A prosthetic hand carries the wearer's stump on a cushion in its palm. We need the cushion's outer cover, 40 a year. Coordinates are x across the palm and y from the wrist axis, in mm.

- It sits on a flat metal floor, over 4 mm foam that will be cut to suit it.
- The floor's rear wall is at y = 34.5, from x = -23.5 to 21. From its ends the side walls run to (-29, 54) and (26, 48).
- A 2 mm wire hoop surrounds the front. Its centreline runs through (-24, 46), (-26.5, 55.5), (-18.5, 68.5), (4, 73), (23.5, 73.3), (28.8, 64) and (25, 56), with corners rounded 8 to 50 mm. Its top is 3.5 mm above the floor.
- The stump must not touch the hoop. It presses with about 0.03 MPa and slides up to 26 mm along y at each grip.
- Worn daily against a liner, kept dry, -10 to 50 °C.

The stump rubs along this surface at every grip, so the cover has to be smooth, with no seam or hard edge. Soft leather 1 mm thick, stretched over a last and trimmed, gives a one-piece shell with an open underside.

With 4 mm of foam inside, the top stands 5 mm above the floor, 1.5 mm over the hoop. That is without load: if the foam gives 1.5 mm, or 37% of its thickness, the stump comes down on the hoop, and soft upholstery foam gives more than that at 0.03 MPa. So the foam has to be a firm closed-cell grade that takes at least 0.03 MPa at 25% compression; it then gives 1 mm at most and leaves 0.5 mm over the hoop. The upper edge is rounded 2.5 mm outside and 1.5 mm inside, which leather can follow without a fold and which gives the sliding stump no corner.

The outline fills most of the room, to spread the load: about 40 mm wide at the rear, 45 mm at its widest, and from y = 35 to 71. It stays 0.5 mm off the rear wall and at least 0.6 mm off the hoop. The sides drop straight to the floor, where the rim is glued; the top is glued to the foam.

The model, in CadQuery:

```python
"""Palm pad."""

import cadquery as cq

PAD = [(-19.5, 35, 3), (20, 35, 5), (23, 48, 20), (24, 70.5, 7), (3, 71, 50), (-16, 66.5, 14), (-22.5, 57, 10)]
PAD_T = 1
PAD_R = 2.5
PAD_FOAM_T = 4  # it carries the stump above the hoop and the heel of the palm


def outline(corners):
    """A closed wire through corners (x, y, radius)."""
    wire = cq.Wire.makePolygon([cq.Vector(x, y, 0) for x, y, _ in corners], close=True)
    for x, y, radius in corners:
        corner = min(wire.Vertices(), key=lambda v: (v.Center() - cq.Vector(x, y, 0)).Length)
        wire = wire.fillet2D(radius, [corner])
    return wire


def palm_cushion(inset):
    profile = cq.Workplane("XY").add(outline(PAD)).toPending()
    if inset:
        profile = profile.offset2D(-inset)
    return (
        profile.extrude(PAD_FOAM_T + PAD_T - inset)
        .faces(">Z")
        .edges()
        .fillet(PAD_R - inset)
    )


pad = palm_cushion(0).cut(palm_cushion(PAD_T))

result = pad
```
